- Carries leaked liquid out of a stainless waste liner into a hose.
- Datum: the liner's floor at its lowest point, z 0. The floor is 1 mm stainless sheet with a 25.1 mm hole.
- Nothing may stand above the floor there, or liquid would stay behind.
- The liner is weighed and can sway 5 mm. Below it is a fixed deck, z −60 to −62, with a 44 mm hole. A soft boot for a 25 mm pipe closes that hole; its rim narrows the hole to 39 mm and stands 2 mm below the deck.
- Below the deck, a silicone elbow with a 25 mm bore is clipped on. It needs 24 mm of straight pipe and must not touch the deck.
- The hose's other fitting has a 20 mm bore.
- Contents: waste liquids, wash water, disinfectant; no pressure.
- 200 a year.

Floor hole, boot and hose all ask for 25 mm outside, so a straight length of 25 × 2.5 mm stainless tube is enough. It is 304, like the sheet it is welded to, and is passivated after welding. The bore is 20 mm, the same as the fitting at the far end of the hose, so the spigot is no narrower than what follows.

The length adds up from the floor: 62 mm to the underside of the deck, 5 mm of room and 24 mm for the hose, which makes 91 mm. The boot's rim takes 2 of the 5 mm, which leaves 3 mm of air above the hose. Inside the boot's 39 mm rim the spigot has 7 mm all round, more than the liner's 5 mm of sway, so it cannot touch the deck and disturb the weighing.

The top end has no collar. It is welded in and ground flush, so no lip holds liquid back.

The model, in CadQuery:

```python
"""Drain. A spigot for the drain hose; its end, z = 0, is welded into the floor's lowest point and ground flush."""

import cadquery as cq

DRAIN_D = 25
DRAIN_BORE = 20
DRAIN_LENGTH = 91

result = (
    cq.Workplane("XY")
    .circle(DRAIN_D / 2)
    .circle(DRAIN_BORE / 2)
    .extrude(-DRAIN_LENGTH)
)
```
